The ring of six keys on a toy's belly needs a frame to guide and hold them. Datum: keypad centre on the axle's plane; z forward, y up; mm.

- Belly skin: a barrel about an axle 4 below centre, its outline an ellipse of half axes 53 and 33.5; opening 31.5 across at z 23.4, narrowing forward by 1° a side. The shell's seats face rearward at z 23.4, out to radius 17. The upper one is 8.3 wide between fences, the lower 16.
- Keys: 60° wedges from radius 7.9 to 14, with 2.4 between neighbours. Their flanges stop forward at z 23.5. Each has a coding rib 0.8 wide, 0.6 proud and 2 high, at 9, 10.3 or 11.6 along one side.
- Centre light: 13 across, flange at the same height.
- Behind: a rubber mat 0.9 thick on a board whose front is at z 19.5, 1.2 thick. Both have holes for locating, 1.6 across, at radius 15.1, at 30° and 270°; the mat's are open to its edge.
- Keys must slide freely and not jam. Wrong assembly must be impossible.
- 200,000 a year.

The frame is one ABS moulding, because six shaped windows and their slots come free in the tool.

Each window clears its key by 0.2 mm a side and has a slot for that key's rib alone, so no key fits a neighbour's place. The keys' flanges stop behind the windows, which keeps them captive. The face is dished 1.4 mm below the belly's skin, inside a rim that follows it, so the keys stand out to the finger.

Behind the windows a skirt runs back to z 20.3. The mat's front is at 20.4, so the skirt squeezes it by 0.1 mm all round and holds it still.

The upper lug is 8 mm wide and the lower one 14 mm, so the frame enters the shell one way up. Two pegs, 1.4 mm at the root, reach through mat and board at unequal angles and orient those as well.

CAD program (FreeCAD, mm):

```python
"""Key surround."""

import math
import FreeCAD as App
import Part
from FreeCAD import Vector

DRAFT = 1
LEAD_IN = 0.3  # chamfer on the pegs' tips
WHEEL_X = 20.3
BELLY_R = 33.5
BELLY_A = 53
PAD_Z = 4
SURROUND_R = 15.5
SURROUND_SINK = 1.4
SURROUND_EDGE = 0.4
KEY_IN = 7.9
KEY_OUT = 14
KEY_GAP = 2.4
KEY_CORNER = 1.1
KEY_PLAY = 0.2
KEY_SEAT = 23.5
CODE_W, CODE_OUT, CODE_H = 0.8, 0.6, 2  # a rib that lets each key into its own window only
CODES = {0: (1, 9), 60: (1, 10.3), 120: (1, 11.6), 180: (-1, 9), 240: (-1, 10.3), 300: (-1, 11.6)}  # a key's angle: the rib's side, and its place along that side
KEYS = {"Animal key": 0, "Song key": 60, "Shake key": 120, "Power key": 180, "Tune key": 240, "Count key": 300}
CAP_R = 6.5
CAP_PLAY = 0.1
LUG_R, LUG_W, LUG_Z, LUG_T, TOP_LUG_W = 17, 16, 23.4, 1.2, 8  # the surround's lugs behind the belly; only the narrow one goes between the upper seat's fences
PEG_D = 1.4
PEG_R = 15.1
PEG_ANGLES = (30, 270)
BOARD_T = 1.2
BOARD_FRONT = 19.5
BOARD_BACK = BOARD_FRONT - BOARD_T
MAT_T = 0.9
MAT_SQUEEZE = 0.1
FAR = 60  # beyond every wall

AXIS = Vector(0, 0, 1)


def polar(radius, angle, centre=Vector(0, 0, 0)):
    """The point at that radius and angle about a centre."""
    a = math.radians(angle)
    return centre + Vector(radius * math.cos(a), radius * math.sin(a), 0)


def drafted_disc(radius, z, height, taper=DRAFT):
    """A round prism from z, up or down, that narrows by the taper."""
    end = radius - abs(height) * math.tan(math.radians(taper))
    return Part.makeCone(radius, end, abs(height), Vector(0, 0, z), Vector(0, 0, math.copysign(1, height)))


def pad_barrel(inset):
    """The belly, as the keypad's pieces see it."""
    centre = Vector(0, -PAD_Z, 0)
    ellipse = Part.Ellipse(centre, BELLY_A - inset, BELLY_R - inset)
    t = math.acos(WHEEL_X / (BELLY_A - inset))
    arc = Part.ArcOfEllipse(ellipse, t, math.pi - t).toShape()
    right, left = arc.valueAt(arc.FirstParameter), arc.valueAt(arc.LastParameter)
    low_left, low_right = Vector(-WHEEL_X, -PAD_Z, 0), Vector(WHEEL_X, -PAD_Z, 0)
    profile = Part.Wire([
        arc,
        Part.LineSegment(left, low_left).toShape(),
        Part.LineSegment(low_left, low_right).toShape(),
        Part.LineSegment(low_right, right).toShape(),
    ])
    return Part.Face(profile).revolve(centre, Vector(1, 0, 0), 360)


def key_outline(grow):
    """A key's wedge about +x."""
    near, far = KEY_IN + KEY_CORNER, KEY_OUT - KEY_CORNER  # radii of the corners' centres
    a_near, a_far = [30 - math.degrees(math.asin((KEY_GAP / 2 + KEY_CORNER) / r)) for r in (near, far)]
    corner = KEY_CORNER + grow

    def arc(centre, radius, start, end):
        points = [polar(radius, a, centre) for a in (start, (start + end) / 2, end)]
        return Part.Arc(*points).toShape()

    def side(start, end):
        return Part.LineSegment(start, end).toShape()

    origin = Vector(0, 0, 0)
    far_up, far_down = polar(far, a_far), polar(far, -a_far)
    near_up, near_down = polar(near, a_near), polar(near, -a_near)
    return Part.Wire([
        arc(origin, KEY_OUT + grow, -a_far, a_far),
        arc(far_up, corner, a_far, 120),
        side(polar(corner, 120, far_up), polar(corner, 120, near_up)),
        arc(near_up, corner, 120, 180 + a_near),
        arc(origin, KEY_IN - grow, a_near, -a_near),
        arc(near_down, corner, 180 - a_near, 240),
        side(polar(corner, 240, near_down), polar(corner, 240, far_down)),
        arc(far_down, corner, 240, 360 - a_far),
    ])


def key_prism(grow, z, angle):
    """The wedge, standing on z and drafted toward the front."""
    wires = []
    for rise in (0, 12):
        wire = key_outline(grow - rise * math.tan(math.radians(DRAFT)))
        wires.append(wire.translated(Vector(0, 0, z + rise)))
    return Part.makeLoft(wires, True, True).rotated(Vector(0, 0, 0), AXIS, angle)


def code_slot(angle, grow):
    """The drafted slot for the coding rib of the key at that angle."""
    way, along = CODES[angle]
    y = -way * KEY_GAP / 2
    wires = []
    for rise in (0, CODE_H + grow):
        inset = rise * math.tan(math.radians(DRAFT))
        dx = CODE_W / 2 + grow - inset
        dy = CODE_OUT + grow - inset
        z = KEY_SEAT + rise
        wires.append(Part.makePolygon([
            Vector(along - dx, y - dy, z),
            Vector(along + dx, y - dy, z),
            Vector(along + dx, y + dy, z),
            Vector(along - dx, y + dy, z),
            Vector(along - dx, y - dy, z),
        ]))
    return Part.makeLoft(wires, True, True).rotated(Vector(0, 0, 0), AXIS, angle + way * 30)


foot, bore = BOARD_FRONT + MAT_T - MAT_SQUEEZE, KEY_OUT + KEY_PLAY + 0.1
dish = drafted_disc(bore, KEY_SEAT, 12, -DRAFT).cut(pad_barrel(SURROUND_SINK))

surround = drafted_disc(SURROUND_R + 0.1, LUG_Z, 12).common(pad_barrel(0))
surround = surround.cut(dish).removeSplitter()
rim = min([f for f in surround.Faces if isinstance(f.Surface, Part.SurfaceOfRevolution)], key=lambda f: f.Area)
surround = surround.makeFillet(SURROUND_EDGE, rim.Edges)

# skirt that presses the mat
skirt = drafted_disc(SURROUND_R + 0.1, LUG_Z, foot - LUG_Z)
surround = surround.fuse(skirt).removeSplitter()

lug_w = LUG_W - 2
lugs = Part.makeBox(lug_w, FAR / 2, LUG_T, Vector(-lug_w / 2, -FAR / 2, LUG_Z - LUG_T))
lugs = lugs.fuse(Part.makeBox(TOP_LUG_W, FAR / 2, LUG_T, Vector(-TOP_LUG_W / 2, 0, LUG_Z - LUG_T))).removeSplitter()
lugs = lugs.common(Part.makeCylinder(LUG_R, LUG_T, Vector(0, 0, LUG_Z - LUG_T)))
surround = surround.fuse(lugs).removeSplitter()

surround = surround.cut(drafted_disc(bore, KEY_SEAT, -6, -DRAFT))
for angle in KEYS.values():
    surround = surround.cut(key_prism(KEY_PLAY, KEY_SEAT, angle))
for angle in KEYS.values():
    surround = surround.cut(code_slot(angle, KEY_PLAY))
surround = surround.cut(drafted_disc(CAP_R + CAP_PLAY, KEY_SEAT, 12)).removeSplitter()

peg_top = LUG_Z - LUG_T / 2
peg = drafted_disc(PEG_D / 2, peg_top, BOARD_BACK - peg_top)
for angle in PEG_ANGLES:
    surround = surround.fuse(peg.translated(polar(PEG_R, angle)))
surround = surround.removeSplitter()
tips = [e for e in surround.Edges if abs(e.CenterOfMass.z - BOARD_BACK) < 0.01]
surround = surround.makeChamfer(LEAD_IN, tips)

result = surround
Part.show(result)
```
